- Job: joins the two side bars of a pallet stacker's support leg into a stiff box. Each leg has one plate above and one below.
- Bars: 15 mm thick, 92 mm apart inside, 47 mm deep along the leg and 56 mm at its root.
- Lengthwise, from the rear face of the truck's bulkhead: the upper plate can start at 106 mm, the lower one at 30 mm. The leg's root section lies at 146 mm, the roller pivot at 930 mm, and the rollers begin at 837 mm.
- Load: 7.0 kN upward at the pivot.
- Both plates lie flush with the bars' edges along the leg; at the root the upper plate keeps its height, 9 mm below the bars' top. A fork comes down just above: the cable tube under it stops 1 mm over the upper plate, along the seam with the leg's inner bar.
- Indoors, dry.
- 800 a year.

At the root the moment is 7.0 kN x 784 mm = 5.5 kN m. The two bars alone, 30 x 56²/6 = 15,700 mm³, would stand at 350 MPa, just short of the yield point of S355. Two plates 12 mm thick raise the section to about 38,000 mm³ and bring the stress down to 144 MPa.

The plate is a plain rectangle, 92 x 715 x 12 mm, laser cut from S355 to weld to the bars. One length serves both places. The upper plate starts at 106 and ends at 821, 16 mm short of the rollers. The lower one starts at 30, runs on under the mast, and ends at 745. From there to the pivot the lever is only 185 mm, and even the bars alone would see 117 MPa.

Along the leg the upper plate's seam with the inner bar is ground flush after welding, as a bead over 1 mm high would meet the fork's cable tube. The outer seam has 9 mm under the fork and keeps its bead. The plate's edges are square, so grinding leaves only the weld's penetration, which must be at least 2 mm. The seam carries half of 7,000 N x 19,300 mm³ / 962,000 mm⁴, or 70 N/mm: 35 MPa on 2 mm.

The part in CadQuery (millimetres):

```python
"""Leg plate. Its end toward the bulkhead lies at y = 0, which is 106 mm from the bulkhead's rear face for the upper plate and 30 mm for the lower one."""

import cadquery as cq

LEG_HALF = 61
BAR_T = 15
LEG_GAP = 2 * (LEG_HALF - BAR_T)
LEG_PLATE_L = 715
LEG_PLATE_T = 12


result = cq.Workplane("XY").box(LEG_GAP, LEG_PLATE_L, LEG_PLATE_T, centered=(True, False, False))
```
